The rear of our machine stand is a rectangle of bolted 30 mm aluminium profile, and it must not rack when someone leans on the machine. Please design the diagonal that stops it.

- It joins two horizontal rails whose front faces are flush. Take the fixing point on the upper rail as datum. The other lies 222 mm to the right and 390 mm lower.
- Each rail offers an M6 thread in its slot, which can slide along the rail before tightening.
- Load: 100 N sideways, from either side, all of it taken by this diagonal.
- Dry indoor use. 30 a year.

The fixing points are √(222² + 390²) = 449 mm apart, and 100 N sideways becomes 100 x 449 / 222 = 202 N along the brace. That is little, so a flat strip will do: aluminium 6061, 15 mm wide and 4 mm thick, laser cut complete with its holes and needing no bend.

Pulled, the weakest section is beside a hole: (15 - 6.6) x 4 = 34 mm², so 6 MPa. Pushed, the strip could bow. With free ends it holds π² x 69,000 x 80 / 449² = 270 N, still above 202 N. This case sets the thickness: at 3 mm it would bow at 114 N.

The ends are rounded about the holes, so no sharp corner is left to catch a hand or a cable. The holes are plain 6.6 mm clearance for M6. They need no slots, because the threads slide along the rails.

The part in CadQuery (millimetres):

```python
"""Brace, drawn lying flat: the origin is the fixing point on the upper rail, the lower one lies along +x, and z = 0 is the face against the rails."""

import math
import cadquery as cq

CLEAR = {3: 3.4, 4: 4.5, 5: 5.5, 6: 6.6, 8: 9}  # ISO 273 medium

PROFILE = 30
HALF = PROFILE / 2
STAND_H = 720
TOP_Z = STAND_H - HALF
LOW_Z = 285
CROSS_Z = LOW_Z + PROFILE
BRACE_ENDS, BRACE_W, BRACE_T = [(8, TOP_Z), (230, CROSS_Z)], 15, 4

ends = [(0, 0), (math.dist(*BRACE_ENDS), 0)]
length = ends[1][0]

result = (
    cq.Workplane("XY")
    .center(length / 2, 0)
    .slot2D(length + BRACE_W, BRACE_W)
    .extrude(BRACE_T)
    .faces(">Z")
    .workplane(origin=(0, 0, 0))
    .pushPoints(ends)
    .hole(CLEAR[6])
)
```
